Without support, the cloth filter bag of a pool robot collapses onto its lid when the pump stops, and wet leaves block the inlets. Two supports hold it up, one in each lobe of the bag.

Datum: the middle of the lid's floor, z up, in mm.

- Each support stands in two round sockets in the lid, 4.3 across and 16 deep, with their bottoms at z = 0, at x = ±136.3.
- The bag's top lies at z = 106.5 inside. Its end walls are at x = ±156.8, and each lobe is about 60 wide.
- It carries only wet cloth, but gets knocked when the bag is emptied.
- No sharp corner may touch the cloth.
- The owner pulls it out by hand to wash the bag.
- Chlorinated water.
- 60,000 a year.

A single hoop of wire fills the need: two legs and a bar across the top. It blocks almost none of the flow, and leaves fall past it when the bag is emptied. Type 316 stainless steel suits the chlorinated water, and 4 mm wire keeps its shape when knocked.

The top of the bar comes to z = 106.5, where it touches the cloth. Its two bends have a radius of 20 mm, so the bag rests on round corners.

The legs are drawn upright and 272 mm apart. The sockets, 272.6 mm apart and with 0.3 mm of play, hold them at 272.3 mm. Each bend goes 2° past square, so the legs press on the sockets' inner walls. This light spring grip, over 16 mm of depth, replaces clips or screws, and a pull by hand frees the hoop.

Wire bending needs no tool of its own beyond a standard bender, and two bends in one plane make the whole shape. The legs' cut ends have a bevel of 0.5 mm, free of burrs. Left as cut, their sharp edges could snag the cloth or scratch a hand once the hoop is out of its sockets.

The part in CadQuery (millimetres):

```python
"""Bag support, drawn with its legs upright, as their sockets hold them; each bend is made 2° past square."""

import cadquery as cq

WALL = 2.5
LID_Z = 16
BAG_T = 1
BAG_Z = 126
HOOP_X = 136
HOOP_D = 4
HOOP_R = 20
HOOP_BEVEL = 0.5  # on the legs' cut ends, free of burrs, to spare cloth and hands
HOOP_H = BAG_Z - BAG_T - HOOP_D / 2 - LID_Z - WALL

path = (
    cq.Workplane("XZ")
    .moveTo(-HOOP_X, 0)
    .lineTo(-HOOP_X, HOOP_H - HOOP_R)
    .tangentArcPoint((-HOOP_X + HOOP_R, HOOP_H), relative=False)
    .lineTo(HOOP_X - HOOP_R, HOOP_H)
    .tangentArcPoint((HOOP_X, HOOP_H - HOOP_R), relative=False)
    .lineTo(HOOP_X, 0)
)

hoop = (
    cq.Workplane("XY")
    .moveTo(-HOOP_X, 0)
    .circle(HOOP_D / 2)
    .sweep(path)
    .faces("|Z")
    .edges()
    .chamfer(HOOP_BEVEL)
)

result = hoop
```
